Three servo drives sit side by side in the front bay of an electric vehicle. They need a common base that carries them, spreads their heat into the steel floor and earths their cases.

Positions from the vehicle's centre line (x) and drive axle (y, forward positive), in mm:

- Drives: 100 × 90, centred at x −110, 0 and 110, y 105. Each has two ears, 4.5 thick, for M4 × 10 screws at y 54 and 156.
- Floor: 4 mm steel with M4 threads at x ±55, y 54 and 156, also for M4 × 10 screws.
- Free floor: y 40, where the wheel motors begin, to the bulkhead at y 172. A bracket stands at x 170.
- The drives should go in as one wired-up group, from above.
- Dry bay, air up to 35 °C outside; 100 a year.

Heat and earth both want bare metal, so this is an uncoated 5052 aluminium plate, laser cut, drilled and tapped. The steel floor is painted, so it has to be masked under the plate. It spreads the heat of whichever drive is working over 330 × 120 mm of floor.

The thickness follows from the screws. An M4 × 10 screw through a 4.5 mm ear reaches 5.5 mm down, so a 6 mm plate gives it full thread and keeps its tip off the floor. The same screw through the plate leaves 4 mm for the floor's thread, exactly its thickness.

The drives stand 110 mm apart and are 100 mm wide. The four fixing holes, 4.5 mm wide, lie in line with the gaps between them, so a driver reaches these screws with all three drives already mounted. The plate runs from y 45 to 165, which keeps it 5 mm from the motors and 7 mm from the bulkhead.

CAD program (build123d, mm):

```python
"""Cooling plate."""

import math
from build123d import *

SIDES = (-1, 1)
X = Vector(1, 0, 0)
Z = Vector(0, 0, 1)
CUT = Mode.SUBTRACT
CLEAR = {3: 3.4, 4: 4.5, 5: 5.5, 6: 6.6, 8: 9}


def grid(us, vs):
    return [(u, v) for u in us for v in vs]


PLATE = 4
LOW_Z = 30
LOW_TOP = LOW_Z + PLATE
TRAY_T = 6
SERVO, SERVO_Y, SERVO_XS = (100, 90, 36), 105, (-110, 0, 110)
COOLING_HOLES = grid((-55, 55), (54, 156))


def outline(points):
    """A face through corners (u, v); a third number rounds that corner."""
    corners, edges = [], []
    for before, here, after in zip([points[-1], *points], points, [*points[1:], points[0]]):
        p = Vector(here[:2])
        if len(here) < 3:
            corners.append([p])
            continue
        a, b = (Vector(before[:2]) - p).normalized(), (Vector(after[:2]) - p).normalized()
        half = math.radians(a.get_angle(b)) / 2
        reach = here[2] / math.tan(half)
        corners.append([p + a * reach, p + (a + b).normalized() * (here[2] / math.sin(half) - here[2]), p + b * reach])
    for corner, after in zip(corners, [*corners[1:], corners[0]]):
        if len(corner) == 3:
            edges.append(Edge.make_three_point_arc(*corner))
        if (corner[-1] - after[0]).length > 1e-6:
            edges.append(Edge.make_line(corner[-1], after[0]))
    return Face(Wire(edges))


def shape(points, mode=Mode.ADD):
    add(outline(points), mode=mode)


def area(us, vs, r=0, mode=Mode.ADD):
    shape([(u, v, r)[:3 if r else 2] for u, v in ((us[0], vs[0]), (us[1], vs[0]), (us[1], vs[1]), (us[0], vs[1]))], mode)


def holes(points, d):
    with Locations(*points):
        Circle(d / 2, mode=CUT)


def place(origin, z=Z, x=None):
    return Plane(origin=origin, x_dir=x, z_dir=z).location


def on_z(z, points, way=1):
    return [place((x, y, z), Z * way, X) for x, y in points]


def ears(size):
    return [(0, s * (size[1] / 2 + 6)) for s in SIDES]


def spots(frames, points):
    """Where points of placed pieces fall on the plan."""
    return [tuple((frame * Pos(*p)).position)[:2] for frame in frames for p in points]


SERVOS = on_z(LOW_TOP + TRAY_T, [(x, SERVO_Y) for x in SERVO_XS])
SERVO_EARS = spots(SERVOS, ears(SERVO))


def carrier(xs, ys, t, *patterns):
    with BuildPart() as p:
        with BuildSketch():
            area(xs, ys, 4)
            for points, d in patterns:
                holes(points, d)
        extrude(amount=t)
    return p.part


result = carrier((-165, 165), (45, 165), TRAY_T, (COOLING_HOLES, CLEAR[4]), (SERVO_EARS, 4))
```
